Enamelled wire lies in the slots of a motor's stator and must not touch the iron. This part insulates one slot.

- The stack is 160 mm long with 36 slots. The teeth between them are parallel, 4.8 mm wide.
- Each slot has a round floor of 3.85 mm radius, 75.5 mm from the motor's axis at its deepest. Its flanks run in to the tooth tips at 56.2 mm.
- A closing piece slides in later and bears on the inside of this part near the tooth tips.
- The end windings start 6 mm beyond each end of the stack.
- 600 V DC link, winding class F (155 °C), then impregnated with resin.
- Every tenth of a millimetre used here is lost to copper.
- 108,000 a year.

Insulation that follows the slot wastes the least room, so this is a film folded to a U. PPSU bears 180 °C, above the class F limit. At 0.3 mm it takes 0.6 mm of a slot that is 5 mm wide at its narrow end.

The blank is a plain rectangle of about 42.5 x 166 mm, cut on a steel-rule die and folded hot over a form. The fold turns through 190°, not 180°, because the flanks close in by 5° each toward the bore.

The legs are 15.1 mm long and end within 0.1 mm of the tooth tips, so the closing piece has liner behind it wherever it bears on a flank. The liner stands 3 mm out of the iron at each end. That keeps the wire off the sharp edge of the last sheet and leaves 3 mm before the end winding.

The part in CadQuery (millimetres):

```python
"""Slot liner."""

import math
import cadquery as cq

CORE_L = 160
SLOTS = 36
TOOTH_W = 4.8
SLOT_FLOOR_R = 75.5
HALF_PITCH = math.pi / SLOTS
SLOT_CENTRE = (SLOT_FLOOR_R + TOOTH_W / 2) / (1 + math.sin(HALF_PITCH))  # of the round floor between parallel teeth
LINER_T, LINER_LEG, LINER_CUFF = 0.3, 15.1, 3  # the legs reach the tooth tips
LINER_L = CORE_L + 2 * LINER_CUFF


def slot_radius(inset, centre):
    """Of the circle about that place on a slot's middle line which stays inset from both teeth."""
    return centre * math.sin(HALF_PITCH) - TOOTH_W / 2 - inset


def flank(inset, back, centre=SLOT_CENTRE):
    """A point on a slot's upper flank, inset from the iron, that far back from where the round about centre begins."""
    r = slot_radius(inset, centre)
    return centre - r * math.sin(HALF_PITCH) - back * math.cos(HALF_PITCH), r * math.cos(HALF_PITCH) - back * math.sin(HALF_PITCH)


def mirrored(point):
    return point[0], -point[1]


def slot_room(inset, start):
    """The pear-shaped room of the slot on +x, closed straight across at its flank point start."""
    return (
        cq.Workplane("XY")
        .moveTo(*flank(inset, 0))
        .lineTo(*start)
        .lineTo(*mirrored(start))
        .lineTo(*mirrored(flank(inset, 0)))
        .threePointArc((SLOT_FLOOR_R - inset, 0), flank(inset, 0))
        .close()
    )


liner = (
    slot_room(0, flank(0, LINER_LEG))
    .extrude(-LINER_L)
    .cut(slot_room(LINER_T, flank(LINER_T, LINER_LEG + 1)).extrude(-LINER_L))
)

result = liner
```
